A plug-in infrared turret warns a small drone of obstacles on four sides, and a hand pulls it off by its case with about 5 N. This is the case's upper half. Take the receiver's axis as the middle and the joint with the lower half as height 0; there the lower half is 22.8 mm wide and 33 long, narrowing toward the rear. Four emitters in 4.4 mm sleeves lie across the joint: two look level, forward and back, and two look sideways, up by 15°. The receiver, 4.6 mm across with a domed end, rises from 3 to 11 mm up and must see all round. A circuit board, with its upper face 3.2 mm below the joint, has holes at (4.6, −6.8) and (−4.6, 6.8) for 1.4 mm screws that come from below and end level with the joint. Outdoor use in dry weather; 100,000 a year.

The receiver has to look over the case, so I keep the roof 5.5 mm above the joint and let the dome stand out by as much again, through a 4.8 mm hole.

The emitters lie across the joint, and each half of the case gets half of every opening. They drop in with the board, and the mould opens straight. The level openings are 4.6 mm across; the side ones are 5.1, since those sleeves pass the wall at a slant.

Two 3 mm bosses come down from the roof onto the board. Each screw passes the lower half and the board and bites into a boss, so two screws clamp board and case together and none shows from above.

ABS with 1.15 mm walls is stiff enough for fingers that grip the case and pull with 5 N. The sides are rounded, with a radius of 5.5 mm over most of the length.

The model, in CadQuery:

```python
"""Turret top. The joint with the lower half lies at z = 68.5, the receiver's axis at x = y = 0; the rear is toward +y."""

import math
import cadquery as cq

STOUT = 1.15
DRAFT = 1.5
PILOT = 1.1
BOSS = 3.2
TURRET_Z, TURRET_HALF, TURRET_RADIUS = 68.5, 11.4, 5.5
TURRET = [(-16.8, TURRET_HALF, TURRET_RADIUS), (7.6, TURRET_HALF, TURRET_RADIUS), (16.8, 9.6, 4)]  # y from the receiver's axis, half width, radius
TURRET_END = 16.5
TURRET_SCREWS = [(4.6, -6.8), (-4.6, 6.8)]
TURRET_BOARD = (14.6, 23.4, 0.8)
TURRET_BOARD_Z = 64.5
EMITTER = 4.4
EMITTER_LENGTH = 6.5
EMITTERS = [(0, 14.8), (90, 16.3), (180, 14.8), (270, 16.3)]  # direction, reach from the receiver's axis
RECEIVER, RECEIVER_TOP = 4.6, 79.5


def lean(height, draft=DRAFT):
    return abs(height) * math.tan(math.radians(draft))


def turret_skin(depth):
    """The upper half of the turret, with its surface moved inward by depth."""
    sections = [
        cq.Workplane("XZ", origin=(0, y, TURRET_Z)).slot2D(2 * (half - depth), 2 * (radius - depth)).val()
        for y, half, radius in TURRET
    ]
    end = TURRET_END - depth
    profile = (
        cq.Workplane("YZ", origin=(0, 0, TURRET_Z))
        .polyline([(end, 0), (end - lean(7), 7), (lean(7) - end, 7), (-end, 0)])
        .close()
        .extrude(80, both=True)
    )
    return cq.Workplane(obj=cq.Solid.makeLoft(sections, True)).intersect(profile)


top = turret_skin(0).cut(turret_skin(STOUT))

# screw bosses have their diameter at the tip and grow toward the root
boss_tip = TURRET_BOARD_Z + TURRET_BOARD[2]
bosses = (
    cq.Workplane("XY", origin=(0, 0, boss_tip))
    .pushPoints(TURRET_SCREWS)
    .circle((BOSS - 0.2) / 2)
    .extrude(TURRET_Z + TURRET_RADIUS - 0.7 - boss_tip, taper=-0.75)
)
pilots = (
    cq.Workplane("XY", origin=(0, 0, TURRET_BOARD_Z))
    .pushPoints(TURRET_SCREWS)
    .circle(PILOT / 2)
    .extrude(TURRET_Z + 3 - TURRET_BOARD_Z)
)
top = top.union(bosses).cut(pilots)

for angle, reach in EMITTERS:
    emitter_hole = (
        cq.Workplane("YZ", origin=(reach - EMITTER_LENGTH, 0, TURRET_Z))
        .circle((EMITTER + (0.2 if angle % 180 else 0.7)) / 2)
        .extrude(EMITTER_LENGTH + 1)
        .rotate((0, 0, 0), (0, 0, 1), angle)
    )
    top = top.cut(emitter_hole)

receiver_hole = (
    cq.Workplane("XY", origin=(0, 0, TURRET_Z))
    .circle((RECEIVER + 0.2) / 2)
    .extrude(RECEIVER_TOP - TURRET_Z)
)
top = top.cut(receiver_hole)

result = top
```
